Please design the disinfectant tank of a fogging robot: 16 litres, 200 a year. Datum: the mast's axis, y toward the nose, with z = 0 at the tank's underside, where it stands in a tray.

Room: posts leave ±140 at the sides. The robot's shell leaves a radius of 209 at the nose. The pump panel is at y = -125, and its fittings need 20 mm ahead of it. A blower on a shelf takes everything above z = 162 behind y = 66; the shelf presses on the tank through a 6 mm foam pad squeezed to 4. The top plate is at z = 411.

Connections, all welded in: a filler neck with a 43 mm spigot, upright at y = 163; and four 28 mm threaded bosses facing the tail. Three are at z = 37, x = -95, -20 and 60. One is near the top at z = 357, x = -85, for the full-level switch. The liquid may contain dilute hydrogen peroxide.

The blower's corner forces a stepped tank: low under the shelf, high at the nose. Rotational moulding in HDPE makes that hollow shape in one piece, with no seam to leak. Its simple mould suits 200 a year, and HDPE stands dilute peroxide and can be welded to bosses of the same plastic.

The tank is 260 mm wide, from y = -100 to a round nose of radius 202. The step lies at z = 158, which leaves the pad its 4 mm; the high part starts at y = 72 and ends at z = 385. With 4 mm walls the low part holds 0.0705 m² × 150 mm = 10.6 litres and the high part 0.0271 m² × 227 mm = 6.2. Less the rounded edges, that is about 16.7.

Outer edges are rounded by 10 to 14 mm, so that the powder flows and the wall stays even. The neck's hole is routed to 43.2 mm and the bosses' holes drilled to 28.2 in a jig, because a moulded wall isn't accurate enough to place them.

The part in build123d (millimetres):

```python
"""Tank. Here z = 0 is the floor, and the tank's underside lies at z = 314.65; x and y are the brief's."""

import math
from functools import cache
from build123d import *

FILLER_Y = 163
NECK_SPIGOT = 43
TANK_SHELF_Z = 312
TRAY_WALL = 2.65
TANK_WALL, TANK_R, TANK_HALF, TANK_TAIL, TANK_STEP_Y, TANK_EDGE = 4, 202, 130, -100, 72, 14
TANK_Z, TANK_STEP_Z, TANK_TOP = TANK_SHELF_Z + TRAY_WALL, 473, 700
OUTLET_XZ, LEVEL_XZ, DRAIN_XZ, FULL_XZ = (-95, 352), (-20, 352), (60, 352), (-85, 672)
BOSS_D = 28
UP = (Align.CENTER, Align.CENTER, Align.MIN)
CUT = Mode.SUBTRACT
TANK_PORTS = [Pos(x, y, z) * Rot(90, 0, 0) for (x, z), y in zip((OUTLET_XZ, LEVEL_XZ, DRAIN_XZ, FULL_XZ), 3 * [TANK_TAIL] + [TANK_STEP_Y])]


def disc(d, z0, z1, mode=Mode.ADD):
    """A cylinder about z, from z0 to z1."""
    with Locations((0, 0, min(z0, z1))):
        Cylinder(d / 2, abs(z1 - z0), align=UP, mode=mode)


@cache
def tank_form(inset):
    """Stepped, so that the blower sits over its low part; with an inset, the room inside."""
    low, step, top, r = TANK_Z + inset, TANK_STEP_Z - inset, TANK_TOP - inset, TANK_EDGE - inset
    with BuildPart() as form:
        with BuildSketch(Plane.XZ.rotated((0, 0, -90))) as round_nose:
            Polygon((0, low), (TANK_R - inset, low), (TANK_R - inset, top), (0, top), align=None)
            fillet(round_nose.vertices().group_by(Axis.X)[-1], r)
        revolve(axis=Axis.Z)
        with BuildSketch(Plane.YZ) as side:
            tail, riser, far = TANK_TAIL + inset, TANK_STEP_Y + inset, 2 * TANK_R
            Polygon((tail, low), (far, low), (far, top), (riser, top), (riser, step), (tail, step), align=None)
            fillet([v for v in side.vertices() if math.dist((v.X, v.Y), (riser, step)) < 1], 8 + inset)
            fillet([v for v in side.vertices() if abs(v.X - tail) < 1 or math.dist((v.X, v.Y), (riser, top)) < 1], r)
        extrude(amount=TANK_HALF - inset, both=True, mode=Mode.INTERSECT)
        flanks = form.faces().filter_by(Axis.X)
        fillet(flanks.edges(), r - 4)
    return form.part


with BuildPart() as tank:
    add(tank_form(0))
    add(tank_form(TANK_WALL), mode=CUT)
    with Locations((0, FILLER_Y, TANK_TOP)):
        disc(NECK_SPIGOT + 0.2, 1, -2 * TANK_WALL, CUT)
    with Locations(*TANK_PORTS):
        disc(BOSS_D + 0.2, 1, -2 * TANK_WALL, CUT)

result = tank.part
```
